The foot of a 1.89 kg walking robot carries the servo that tilts it sideways. Datum: that servo's shaft axis, which runs front to back, and the servo's middle.

- The servo lies flat: 40.5 mm between its front and rear screw faces, 20 mm high, 10 mm inward of the shaft and 30 mm outward. Round the shaft, a 12 mm boss stands 0.8 mm out of each screw face.
- Holes for 2 mm tapping screws, with heads 1.3 mm high, on both faces: 7 mm below the shaft at 7 mm inward and 20 mm outward; level with it at 27 mm outward.
- 20 mm discs turn on both shaft ends, undersides 23.5 mm from the middle. A yoke with 10 mm radius ends covers them, 26 to 28 mm from the middle.
- Support at least 50 mm to front and rear, 40 mm outward and 24 mm inward. The robot's middle is 32.5 mm inward, and the other foot stands beyond it.
- The shaft should be low. The robot may stand on any edge of one foot.
- 2,000 a year, half of them left feet.

Making toe and heel alike lets one part serve as left and right. It is a single piece of 1.5 mm 5052, laser cut, bent and anodised. The two tabs that hold the servo are folded up out of the sole's own middle window, so nothing has to be joined.

The sole is 120 mm long and reaches 47 mm outward and 26.5 mm inward. A lip 8 mm high stiffens the inner edge and stands out to 28 mm. The shaft lies 15 mm above the floor, which leaves 3.5 mm between the yoke's ends and the sole.

With the robot on its toe, 18.5 N × 38.8 mm bends the tab. At its row of holes about 35 mm of width is left, and the stress is about 55 MPa. On the outer edge, three screws per tab, spread over 34 mm, take less than 15 N each. Sheet of 2 mm would push the screw heads into the discs.

CAD program (build123d, mm):

```python
"""Foot. The origin is on the sole's underside, 15 below the shaft's axis at the servo's middle; x runs outward and z up."""

from functools import cache
from build123d import *

THIN = 1.5
SERVO_H = 40.5
HOLE_SIDE, HOLE_AHEAD, HOLE_SPARE, HOLE_MID, HOLE_TAIL = 7.0, 7.0, 12.5, 20.0, 27.0
SEAT_PLAY = 0.4
SEAT = SERVO_H + SEAT_PLAY
CASE_CLEAR = 2.2
BOSS_CLEAR = 7.0
SOLE, FOOT_IN, FOOT_OUT, FOOT_HALF = 15.0, -26.5, 47.0, 60.0
FOOT_CHAMFER, FOOT_R = (31.0, 36.0), 5.0
LIP_X, LIP_HALF, LIP_H = -28.0, 46.0, 8.0
FOOT_TAB_X, FOOT_TAB_TOP, FOOT_TAB_KNEE, FOOT_TAB_SLANT, RELIEF = (-14.5, 34.0), 18.0, 9.0, 4.0, 3.0
SLOT_Y, SLOT_INNER, SLOT_OUTER = (34.0, 50.0), (-12.0, 1.0), (13.0, 32.0, 23.0)
SIDES = (1, -1)


def root(x, y, heading):
    """Where a bend starts on a sheet's underside; the flange leaves toward heading, in degrees from +x."""
    return Location((x, y, 0), (0, 0, heading - 90))


def flange(start, leaf, width, t, angle=90):
    """Adds a bend and the flat leaf beyond it, and gives the leaf's place."""
    axis = start * Pos(0, 0, 2 * t)
    revolve(start * Pos(0, 0, t / 2) * Rot(90, 0, 0) * Face.make_rect(width, t), Axis(axis.position, Plane(axis).x_dir), angle)
    place = axis * Rot(angle, 0, 0) * Pos(0, 0, -2 * t)
    extrude(place * leaf, amount=t, dir=Plane(place).z_dir)
    return place


FOOT_TAB_W, FOOT_TAB_MID, FOOT_TAB_ROOT = FOOT_TAB_X[1] - FOOT_TAB_X[0], sum(FOOT_TAB_X) / 2, SEAT / 2 + 2 * THIN


def foot_sole():
    lip = LIP_X + 2 * THIN
    corners = [(FOOT_IN, -FOOT_HALF), (FOOT_CHAMFER[0], -FOOT_HALF), (FOOT_OUT, -FOOT_CHAMFER[1]), (FOOT_OUT, FOOT_CHAMFER[1]), (FOOT_CHAMFER[0], FOOT_HALF), (FOOT_IN, FOOT_HALF)]
    with BuildSketch() as sole:
        Polygon(*corners, align=None)
        fillet(sole.vertices(), FOOT_R)
        with Locations((lip, 0)):
            Rectangle(2 * RELIEF, 2 * LIP_HALF, align=(Align.MAX, Align.CENTER), mode=Mode.SUBTRACT)
        with Locations([(lip - THIN, side * (LIP_HALF + THIN / 2)) for side in SIDES]):
            SlotOverall(4 * THIN, THIN, mode=Mode.SUBTRACT)
        with Locations((FOOT_TAB_MID, 0)):
            Rectangle(FOOT_TAB_W, 2 * FOOT_TAB_ROOT, mode=Mode.SUBTRACT)
            with GridLocations(FOOT_TAB_W + RELIEF, 0, 2, 1):
                RectangleRounded(RELIEF, 2 * (FOOT_TAB_ROOT + THIN), 0.75, mode=Mode.SUBTRACT)
        with BuildSketch(mode=Mode.SUBTRACT) as slots:
            with Locations((sum(SLOT_INNER) / 2, sum(SLOT_Y) / 2)):
                Rectangle(SLOT_INNER[1] - SLOT_INNER[0], SLOT_Y[1] - SLOT_Y[0])
            Polygon((SLOT_OUTER[0], SLOT_Y[0]), (SLOT_OUTER[1], SLOT_Y[0]), (SLOT_OUTER[2], SLOT_Y[1]), (SLOT_OUTER[0], SLOT_Y[1]), align=None)
            fillet(slots.vertices(), 1)
            mirror(about=Plane.XZ)
    return sole.sketch


def foot_tab(side):
    """Tab folded out of the sole's window that carries the ankle roll servo."""
    half, knee, top, axis = FOOT_TAB_W / 2, FOOT_TAB_KNEE - 2 * THIN, FOOT_TAB_TOP - 2 * THIN, SOLE - 2 * THIN
    shaft = side * FOOT_TAB_MID
    with BuildSketch() as leaf:
        Polygon((half, 0), (half, knee), (half - FOOT_TAB_SLANT, top), (FOOT_TAB_SLANT - half, top), (-half, knee), (-half, 0), align=None)
        fillet(leaf.vertices().group_by(Axis.Y)[-1], 1)
        with Locations((shaft, axis + BOSS_CLEAR)):
            SlotCenterToCenter(2 * BOSS_CLEAR, 2 * BOSS_CLEAR, rotation=90, mode=Mode.SUBTRACT)
        with Locations((shaft - side * HOLE_TAIL, axis), *[(shaft - side * back, axis - HOLE_SIDE) for back in (-HOLE_AHEAD, HOLE_SPARE, HOLE_MID, HOLE_TAIL)]):
            Circle(CASE_CLEAR / 2, mode=Mode.SUBTRACT)
    return leaf.sketch


def plain_leaf(width, length, holes=(), d=None):
    with BuildSketch() as leaf:
        Rectangle(width, length, align=(Align.CENTER, Align.MIN))
        fillet(leaf.vertices().group_by(Axis.Y)[-1], 1)
        if holes:
            with Locations(holes):
                Circle(d / 2, mode=Mode.SUBTRACT)
    return leaf.sketch


def foot_flanges():
    return [(root(LIP_X + 2 * THIN, 0, 180), plain_leaf(2 * LIP_HALF, LIP_H - 2 * THIN), 2 * LIP_HALF),
            *[(root(FOOT_TAB_MID, side * FOOT_TAB_ROOT, -90 * side), foot_tab(side), FOOT_TAB_W) for side in SIDES]]


@cache
def make_foot():
    """Slotted sole with a lip on its inner edge; toe and heel are alike, so it serves left and right."""
    with BuildPart() as foot:
        extrude(foot_sole(), THIN, dir=(0, 0, 1))
        for start, leaf, width in foot_flanges():
            flange(start, leaf, width, THIN)
    return foot.part


result = make_foot()
```
